This frame of a hobby servo carries the motor, the angle sensor and the lower ends of the gear shafts. Datum: case centre on the table, y toward the lead, z up, mm.
- Covers: 20×40.5, R1.5, seams z4.9 and z26; screws Ø2 at (±7.8, ±18.05).
- Cover lips, 0.7 high: top cover's skirt 0.55 thick, outside this part's lip; bottom cover's lip 0.65 in from the outline, inside this part's skirt.
- Top cover also holds the pins' upper ends and the output gear's upper bush.
- Lead's strain relief: in a notch 6 wide through the bottom cover's +y wall and lip, held down by this part at z4.9.
- Motor Ø17×16, y−9.8, front z20.5, boss Ø6×1, M2 screws at x±5; pinion Ø3.5 up to z24.2.
- Sensor 11×11×4.6, y10.3, top z21.2, shaft Ø3.5 upward; washer-head screw Ø2 beside it.
- Pins Ø1.5: y−0.8 from z21; y−10.25 from z25.3.
- First gear Ø15.6×1, y−0.8, underside z22.7, meshes with the pinion.
- Second gear, y−10.25: wheel underside z24.2, runs at z27.9, hollow Ø6.3 below.
- Output gear, y10.3: bore Ø6.26 from z24.8, seat z27.8; 54 N sideways.
- 200,000 a year.

One piece has to hold every gear centre, so I mould it in PA6-GF30, which is stiff. A 1.2 mm deck separates the motor room from the gear tray, and each room is cored from its own end.

The second pin stands almost over the motor pinion. A 5.8 mm dome therefore bridges the pinion and rises to z27.9. Its hollow ends at z24.5, leaving 0.8 mm under the pin. A flat 1.5 mm from the pin's axis lets the first gear drop past, and the hollow breaks through there for the mesh.

The output journal is 6.2 mm across at z24.8, giving 0.06 mm play. Its 3.9 mm bore clears the sensor's shaft, and ribs brace its foot. Pin holes are 0.015 mm tight.

The motor screw heads sink 0.4 mm into the deck, away from the second gear. A ribbed pocket with 0.1 mm play locates the sensor. Long screw holes are cored from both ends and meet midway, which keeps their draft small.

The part in CadQuery (millimetres):

```python
"""Middle case."""

import math
import cadquery as cq

CASE_W, CASE_L, CASE_R = 20, 40.5, 1.5
WALL = 1.15
DRAFT = 0.5
COVER_DRAFT = 1
BOSS_DRAFT = 5
LOWER_SEAM_Z = 4.9
UPPER_SEAM_Z = 26
LIP_H, LIP_PLAY, LIP_LEAD_IN = 0.7, 0.1, 0.15  # stepped lip at both seams
UPPER_LIP_PLAY = 0.02  # this lip holds the bush and the pin sockets in line with the deck
LOWER_SKIRT, UPPER_SKIRT, RIM = 0.55, 0.55, 1.15  # skirts that cover the lips, and the wall round the gear deck
LEAD_IN = 0.3
ROOT_R = 0.3  # inside corners of the mouldings
LOCATING_PLAY = 0.01  # of the pins in the cover and of the motor's boss in the deck
PRESS = 0.015  # of the pins in the deck and of the bush in the cover
SCREW_X, SCREW_Y = 7.8, 18.05
SCREW_CLEAR_D, SCREW_PILOT_D, POST_D = 2.2, 1.6, 3.8
SCREW_WAIST_Z = (LOWER_SEAM_Z + UPPER_SEAM_Z + LIP_H) / 2  # the holes of the middle case are narrowest here
CORNERS = [(sx * SCREW_X, sy * SCREW_Y) for sx in (1, -1) for sy in (1, -1)]
STAGE_1 = dict(module=0.3, pinion=9, wheel=51, angle=20, shift=0.5, backlash=0.04)  # a hobbed brass pinion
# 25 degrees gives the plastic teeth roots that bear the stall torque
STAGE_2 = dict(module=0.35, pinion=9, wheel=45, angle=25, shift=0.3, backlash=0.04)
STAGE_4 = dict(module=0.6, pinion=10, wheel=27, angle=25, shift=0.25, backlash=0.02)
OUTPUT_Y = 10.3
MIDDLE_Y = OUTPUT_Y - STAGE_4["module"] * (STAGE_4["pinion"] + STAGE_4["wheel"]) / 2
MOTOR_Y = MIDDLE_Y - STAGE_1["module"] * (STAGE_1["pinion"] + STAGE_1["wheel"]) / 2
SECOND_Y = MIDDLE_Y - STAGE_2["module"] * (STAGE_2["pinion"] + STAGE_2["wheel"]) / 2
DECK_Z, DECK_T = 22.4, 1.2
DECK_RIB_W, DECK_RIB_H = 0.9, 0.8
PAD_D, PAD_H = 4.6, 0.3  # thrust pad under the first gear
DOME_D, DOME_Z, DOME_FLAT = 5.8, 27.9, 1.5  # bridge over the motor pinion, open toward the first gear
DOME_ROOM_D, DOME_ROOM_Z = 4, 24.5
JOURNAL_D, JOURNAL_BORE, JOURNAL_Z = 6.2, 3.9, 27.8  # lower bearing of the output gear
SEAT_L, SEAT_W = 15.4, 8  # motor seat
SPOT_FACE_D, SPOT_FACE = 4.3, 0.4  # sinks the motor screws away from the second gear
POCKET_T, POCKET_H, POCKET_PLAY = 1.1, 3, 0.1  # ribs round the potentiometer
PIN_D = 1.5
LONG_PIN_Z, SHORT_PIN_Z = 21, 25.3
PIN_LEAD_IN, END_PLAY = 0.15, 0.15
GEAR_1_Z = DECK_Z + PAD_H
OUTPUT_Z = 24.8
MOTOR_Z = 20.5
MOTOR_BOSS_D = 6
MOTOR_BOSS_H = 1
MOTOR_SCREW_PITCH = 10
MOTOR_SCREWS = [(s * MOTOR_SCREW_PITCH / 2, MOTOR_Y) for s in (1, -1)]
POT_W, POT_H, POT_Z = 11, 4.6, DECK_Z - DECK_T
CLAMP_BOSS_D = 4.2
CLAMP_GAP = 0.15  # the boss ends short, so the screw's head bears on the potentiometer
CLAMP_Y = OUTPUT_Y - (POT_W + POCKET_PLAY + CLAMP_BOSS_D) / 2
NOTCH_W = 6


def level(z, place=(0, 0)):
    return cq.Workplane("XY", origin=(place[0], place[1], z))


def lean(height, draft=DRAFT):
    """How far a drafted wall moves in over that height."""
    return height * math.tan(math.radians(draft))


def case_outline(inset=0):
    """The plan of the case, set in by that much all round."""
    return cq.Sketch().rect(CASE_W - 2 * inset, CASE_L - 2 * inset).vertices().fillet(max(CASE_R - inset, 0.6))


def case_room(z, inset, post_d=POST_D):
    """The plan of the room inside the case, between the four screw posts."""
    a, b = CASE_W / 2 - inset, CASE_L / 2 - inset
    x, y = SCREW_X - post_d / 2, SCREW_Y - post_d / 2
    points = [(a, -y), (a, y), (x, y), (x, b), (-x, b), (-x, y),
              (-a, y), (-a, -y), (-x, -y), (-x, -b), (x, -b), (x, -y)]
    room = cq.Wire.makePolygon([cq.Vector(px, py, z) for px, py in points], close=True)
    posts = [v for v in room.Vertices() if abs(abs(v.X) - x) < 0.001 and abs(abs(v.Y) - y) < 0.001]
    return room.fillet2D(post_d / 2, posts)


def drafted_room(inset, mouth_z, floor_z):
    """That room as a solid, narrowing from its mouth to its floor, which it meets in a radius."""
    narrower = lean(abs(floor_z - mouth_z))
    room = cq.Solid.makeLoft(
        [case_room(mouth_z, inset), case_room(floor_z, inset + narrower, POST_D + 2 * narrower)], True)
    floor = cq.selectors.NearestToPointSelector((0, 0, floor_z))
    return cq.Workplane(obj=room).faces(floor).edges().fillet(ROOT_R)


def peg(d, z0, z1, places=((0, 0),), draft=DRAFT):
    """Drafted round bosses or holes: d across at z0, narrowing toward z1."""
    height = abs(z1 - z0)
    base, way = cq.Vector(0, 0, z0), cq.Vector(0, 0, 1 if z1 > z0 else -1)
    if draft:
        solid = cq.Solid.makeCone(d / 2, d / 2 - lean(height, draft), height, base, way)
    else:
        solid = cq.Solid.makeCylinder(d / 2, height, base, way)
    return cq.Workplane("XY").pushPoints(list(places)).eachpoint(lambda loc: solid.moved(loc), True)


def mouth(d, z, way, places=((0, 0),), size=LEAD_IN):
    """A 45 degree lead-in on holes of that diameter, which open at z and run along way (1 up, -1 down)."""
    return peg(d + 2 * size, z, z + way * 2 * size, places, draft=45)


def pinion_room():
    """The hollow in deck and dome round the motor pinion. It breaks through the dome's flat, where the first gear meshes."""
    return peg(DOME_ROOM_D, MOTOR_Z, DOME_ROOM_Z, [(0, MOTOR_Y)], draft=COVER_DRAFT)


output, middle, second, motor, clamp = ((0, y) for y in (OUTPUT_Y, MIDDLE_Y, SECOND_Y, MOTOR_Y, CLAMP_Y))
lip_top = UPPER_SEAM_Z + LIP_H
case = level(LOWER_SEAM_Z).placeSketch(case_outline()).extrude(UPPER_SEAM_Z - LOWER_SEAM_Z, taper=DRAFT)

# Lips, the motor room below the deck and the gear tray above it
upper_lip = (
    level(UPPER_SEAM_Z)
    .placeSketch(case_outline(UPPER_SKIRT + UPPER_LIP_PLAY))
    .extrude(LIP_H)
    .faces(">Z").edges().chamfer(LIP_LEAD_IN)
)
case = case.union(upper_lip)
case = case.cut(level(LOWER_SEAM_Z).placeSketch(case_outline(LOWER_SKIRT)).extrude(LIP_H))
case = case.union(  # the wall stays whole over the strain relief
    level(LOWER_SEAM_Z, (0, CASE_L / 2 - LOWER_SKIRT - WALL))
    .box(NOTCH_W - 2 * LIP_PLAY, WALL, LIP_H, centered=(True, False, False))
)
case = case.cut(drafted_room(WALL, LOWER_SEAM_Z, POT_Z))
case = case.cut(drafted_room(RIM, lip_top, DECK_Z))

# On the deck: journal with its ribs, thrust pad and dome
journal = peg(JOURNAL_D + 2 * lean(OUTPUT_Z - DECK_Z), DECK_Z, JOURNAL_Z, [output])
case = case.union(journal.faces(">Z").edges().chamfer(PIN_LEAD_IN))
case = case.union(
    level(DECK_Z, output).box(CASE_W - RIM, DECK_RIB_W, DECK_RIB_H, centered=(True, True, False))
)
case = case.union(
    level(DECK_Z, output)
    .box(DECK_RIB_W, (CASE_L - RIM) / 2 - OUTPUT_Y, DECK_RIB_H, centered=(True, False, False))
)
case = case.union(peg(PAD_D, DECK_Z, GEAR_1_Z, [middle], draft=BOSS_DRAFT))
half_flat = math.sqrt((DOME_D / 2) ** 2 - DOME_FLAT ** 2)
case = case.union(
    level(DECK_Z, second)
    .moveTo(-half_flat, DOME_FLAT)
    .threePointArc((0, -DOME_D / 2), (half_flat, DOME_FLAT))
    .close()
    .extrude(DOME_Z - DECK_Z, taper=DRAFT)
)

# Under the deck: motor seat, potentiometer pocket and the boss of its screw
case = case.union(level(POT_Z, motor).slot2D(SEAT_L, SEAT_W).extrude(MOTOR_Z - POT_Z))
case = case.union(peg(PAD_D, POT_Z, MOTOR_Z, [middle], draft=0))
pocket_w = POT_W + POCKET_PLAY
pocket_outline = cq.Sketch().rect(pocket_w + 2 * POCKET_T, pocket_w + 2 * POCKET_T).vertices().fillet(POCKET_T)
pocket = (
    level(POT_Z, output)
    .placeSketch(pocket_outline)
    .extrude(-POCKET_H, taper=DRAFT)
    .cut(
        level(POT_Z - POCKET_H, output)
        .rect(pocket_w + 2 * lean(POCKET_H), pocket_w + 2 * lean(POCKET_H))
        .extrude(POCKET_H, taper=DRAFT)
    )
)
pocket = (
    pocket.faces("<Z").edges()
    .filter(lambda e: (e.Center() - cq.Vector(*output, POT_Z - POCKET_H)).Length < (POT_W + POCKET_T) / 2)
    .chamfer(LIP_LEAD_IN)
)
case = case.union(pocket)
case = case.union(peg(CLAMP_BOSS_D - POCKET_PLAY, POT_Z, POT_Z - POT_H + CLAMP_GAP, [clamp]))

# Bores
case = case.cut(peg(SCREW_PILOT_D, POT_Z - POT_H, DECK_Z, [clamp], draft=0))
case = case.cut(mouth(SCREW_PILOT_D, POT_Z - POT_H + CLAMP_GAP, 1, [clamp]))
case = case.cut(peg(JOURNAL_BORE, POT_Z, JOURNAL_Z, [output]))
case = case.cut(mouth(JOURNAL_BORE, POT_Z, 1, [output]))
case = case.cut(peg(MOTOR_BOSS_D + LOCATING_PLAY, MOTOR_Z, MOTOR_Z + MOTOR_BOSS_H + END_PLAY, [motor], draft=0))
case = case.cut(mouth(MOTOR_BOSS_D + LOCATING_PLAY, MOTOR_Z, 1, [motor], PIN_LEAD_IN))
case = case.cut(pinion_room())
case = case.cut(peg(SCREW_CLEAR_D, MOTOR_Z, DECK_Z, MOTOR_SCREWS, draft=0))
case = case.cut(peg(SPOT_FACE_D, DECK_Z, DECK_Z - SPOT_FACE, MOTOR_SCREWS, draft=0))
for place, top, floor in ((middle, GEAR_1_Z, LONG_PIN_Z), (second, DOME_Z, SHORT_PIN_Z)):
    case = case.cut(peg(PIN_D - PRESS, top, floor, [place], draft=0))
    case = case.cut(mouth(PIN_D - PRESS, top, -1, [place], PIN_LEAD_IN))

# Screw holes, cored from both ends
for end in (LOWER_SEAM_Z, lip_top):
    case = case.cut(peg(SCREW_CLEAR_D + 2 * lean(lip_top - SCREW_WAIST_Z), end, SCREW_WAIST_Z, CORNERS))

result = case
```
